- Lower half of a two-stage gearbox that drives a floor robot's brush roller at 1,000 rpm. Keeps grease in, and dust and hair out.
- Datum: the motor's axis, x toward the output, z = 0 at the case's underside plane.
- The lid closes it at z = 11.8 and carries the motor. Its screw holes for 2.2 tapping screws are at (3, 18.5) and (14, -18.5).
- Intermediate gear at x = 16.8: 27.1 across from z = 8.2 to 10.7, with its pinion, 9.3 across, below that from z = 2.6, on a fixed steel pin of 2 that spans z = 1 to 12.
- Output gear at x = 33.6: 27.3 across, z = 2.6 to 7.8, on a shaft of 5 that ends at z = -2.4. Its lower bearing is a 685 (5 x 11 x 5) from z = -2.6 to 2.4.
- Peak output torque 0.18 N m, so 14 N between the last teeth.
- Nothing below z = -5.6, where the chassis begins.
- 400,000 a year, two a product.

The gear centres must hold within the teeth's play under 14 N, which suits glass-filled nylon. It is injection moulded straight along z, without side cores.

The case is an oblong cup 32.4 wide with walls of 1.6. That leaves about 0.9 round the gears, close enough to keep grease on the teeth.

The pin is pressed into a bore of 1.98 in a low boss that ends 0.2 under the gear. The bearing is deeper than the floor, so its seat goes down into a boss 14.6 across outside, on a shoulder 1.3 thick. The seat is 11.08 for a ring of 11: a moulded bore varies too much for a safe press fit, so retaining compound fills the gap.

The shoulder has a hole of 8.7 through it, to clear the bearing's inner ring, and the shaft ends inside the bearing. The case is therefore open here but for the bearing itself, and metal shields would let fine dust in and grease out. So the bearing is a 685-2RS, with rubber seals and the same 5 x 11 x 5. The seals rub a little, which does no harm at 1,000 rpm.

Two ears outside the cup take the lid's screws, clear of the gears. Their pilot holes are cored from both ends, which keeps the long pins in the mould short.

CAD program (CadQuery, mm):

```python
"""Roller case."""

import cadquery as cq

DRAFT, FINE_DRAFT = 1.0, 0.6
PILOT = 1.7  # ISO 7049 tapping screws
MODULE = 0.6
PINION = 12
WHEEL = 44
STAGE = MODULE * (PINION + WHEEL) / 2
CASE_R = 16.2
CASE_WALL = 1.6
GEAR_Z = 2.6
GEAR_STEP = 4.6
EARS = [(3, 18.5), (14, -18.5)]
GEAR_PIN_D = 2

stages = 2
top = GEAR_Z + stages * GEAR_STEP
out = stages * STAGE
seat_d, seat_floor, boss_d = 11.08, -2.6, 14.6  # 685-2RS bearing, bonded in; its rubber seals close the case here


def level(z, x=0):
    return cq.Workplane("XY", origin=(x, 0, z))


# Case, narrowing from the open top to the floor
case = (
    level(top, out / 2)
    .slot2D(out + 2 * CASE_R, 2 * CASE_R)
    .extrude(-top, taper=FINE_DRAFT)
    .union(level(top).pushPoints(EARS).circle(6.2 / 2).extrude(-top, taper=FINE_DRAFT))
    .copyWorkplane(level(top, out / 2))
    .slot2D(out + 2 * (CASE_R - CASE_WALL), 2 * (CASE_R - CASE_WALL))
    .cutBlind(CASE_WALL - top, taper=FINE_DRAFT)
)

# Screw pilots, drafted from both ends
pilot_d = PILOT + 0.08
case = (
    case.copyWorkplane(level(0))
    .pushPoints(EARS)
    .circle(pilot_d / 2)
    .cutBlind(top / 2, taper=FINE_DRAFT)
    .copyWorkplane(level(top))
    .pushPoints(EARS)
    .circle(pilot_d / 2)
    .cutBlind(-top / 2, taper=FINE_DRAFT)
)

# Gear pin boss and its bore with a lead-in chamfer
floor = GEAR_Z - 0.2
pin_d = GEAR_PIN_D - 0.02
case = (
    case.union(level(CASE_WALL, STAGE).circle(5 / 2).extrude(floor - CASE_WALL, taper=DRAFT))
    .copyWorkplane(level(floor, STAGE))
    .circle(pin_d / 2)
    .cutBlind(1 - floor)
    .copyWorkplane(level(floor, STAGE))
    .circle(pin_d / 2 + 0.3)
    .cutBlind(-0.3, taper=45)
)

# Bearing boss, seat with a lead-in chamfer, and shaft opening
boss_end = seat_floor - 1.3
case = (
    case.union(level(CASE_WALL, out).circle(boss_d / 2).extrude(boss_end - CASE_WALL, taper=DRAFT))
    .copyWorkplane(level(CASE_WALL, out))
    .circle(seat_d / 2)
    .cutBlind(seat_floor - CASE_WALL)
    .copyWorkplane(level(CASE_WALL, out))
    .circle(seat_d / 2 + 0.4)
    .cutBlind(-0.4, taper=45)
    .copyWorkplane(level(seat_floor, out))
    .circle((seat_d - 2.4) / 2)
    .cutBlind(boss_end - seat_floor)
)

result = case
```
